- Carries a robot's overview camera and its floodlight on the tilt motor. Seen along the camera's view, from the tilt axis: x to the left, y up.
- Camera: tube of 90 mm, 2.2 kg, centred at x −14, y 96.
- Floodlight: body of 56 mm, 0.4 kg, centred at x 66, y 132. Both look the same way and can be slid and turned for setting.
- Tilt shaft: 16 mm with a flat, along x. It stands out 22 mm from the motor's face at x −19.
- On the upper side the motor reaches 36 mm from the tilt axis, between x −19 and x 19, and its bracket 41 mm, from there to x 25. The cradle swings 66° round them.
- Drive torque: 5 N m, 8 N m at peak.
- Shaken on stairs; rain. 40 a year.

Camera and lamp must keep one line of sight, so both sit in bores of a single plate. I mill it from 30 mm 6061 plate down to 29 mm, thick enough for the rings to grip their tubes without a second clamp.

Each ring has about 8 mm of wall, and 14.5 mm remain between the two bores. The bores are 0.2 mm over the tubes, so these slide for setting, and an M6 screw in each ring then holds them.

A leg 24 mm wide goes down beside the motor, 0.5 mm off its face, and takes the whole tilt shaft. Another M6 screw bears on the shaft's flat. The camera's ring ends 43 mm above the axis, 2 mm outside the sweep of motor and bracket.

Camera and lamp weigh on the drive with about 2.2 × 9.81 × 0.096 + 0.4 × 9.81 × 0.132 = 2.6 N m, which leaves room for the cradle itself within 5 N m.

The part in CadQuery (millimetres):

```python
"""Camera cradle."""

import math
import cadquery as cq

WORM_CASE = 38
SCOPE_D = 90
SCOPE_AT = (-14, 96)
FLOOD_D = 56
FLOOD_AT = (66, 132)
CRADLE_LEG = -WORM_CASE / 2 - 0.5


def polar(radius, angle, centre=(0, 0)):
    return centre[0] + radius * math.cos(math.radians(angle)), centre[1] + radius * math.sin(math.radians(angle))


scope_r, flood_r = SCOPE_D / 2 + 8, FLOOD_D / 2 + 8
dx, dy = FLOOD_AT[0] - SCOPE_AT[0], FLOOD_AT[1] - SCOPE_AT[1]
bearing = math.degrees(math.atan2(dy, dx))
spread = math.degrees(math.acos((scope_r - flood_r) / math.hypot(dx, dy)))
low, high = bearing - spread, bearing + spread

# A band stretched round the two rings
rings = (
    cq.Workplane("XY")
    .moveTo(*polar(scope_r, low, SCOPE_AT))
    .lineTo(*polar(flood_r, low, FLOOD_AT))
    .threePointArc(polar(flood_r, bearing, FLOOD_AT), polar(flood_r, high, FLOOD_AT))
    .lineTo(*polar(scope_r, high, SCOPE_AT))
    .threePointArc(polar(scope_r, bearing + 180, SCOPE_AT), polar(scope_r, low, SCOPE_AT))
    .close()
    .extrude(14.5, both=True)
)

leg = (
    cq.Workplane("XY", origin=(CRADLE_LEG - 24, -16, -14.5))
    .box(24, SCOPE_AT[1] + 16, 29, centered=False)
    .edges("|Z and <Y")
    .fillet(4)
)

# The inside corners between leg and ring are rounded for a cutter
body = (
    rings.union(leg)
    .edges("|Z")
    .edges(cq.selectors.BoxSelector((CRADLE_LEG - 25, 40, -1), (CRADLE_LEG + 1, 55, 1)))
    .fillet(6.5)
)

for spot, diameter in ((SCOPE_AT, SCOPE_D + 0.2), (FLOOD_AT, FLOOD_D + 0.2)):
    body = body.cut(cq.Workplane("XY", origin=(*spot, 0)).circle(diameter / 2).extrude(14.5, both=True))

body = body.cut(cq.Workplane("YZ", origin=(CRADLE_LEG, 0, 0)).circle(16 / 2).extrude(-24))

# Threaded holes for the M6 set screws
for plane, start, depth in (
    ("XY", (CRADLE_LEG - 12, 0, 14.5), -10),
    ("YZ", (SCOPE_AT[0] - scope_r, SCOPE_AT[1], 0), 10),
    ("YZ", (FLOOD_AT[0] + flood_r, FLOOD_AT[1], 0), -10),
):
    body = body.cut(cq.Workplane(plane, origin=start).circle(6 / 2).extrude(depth))

result = body
```
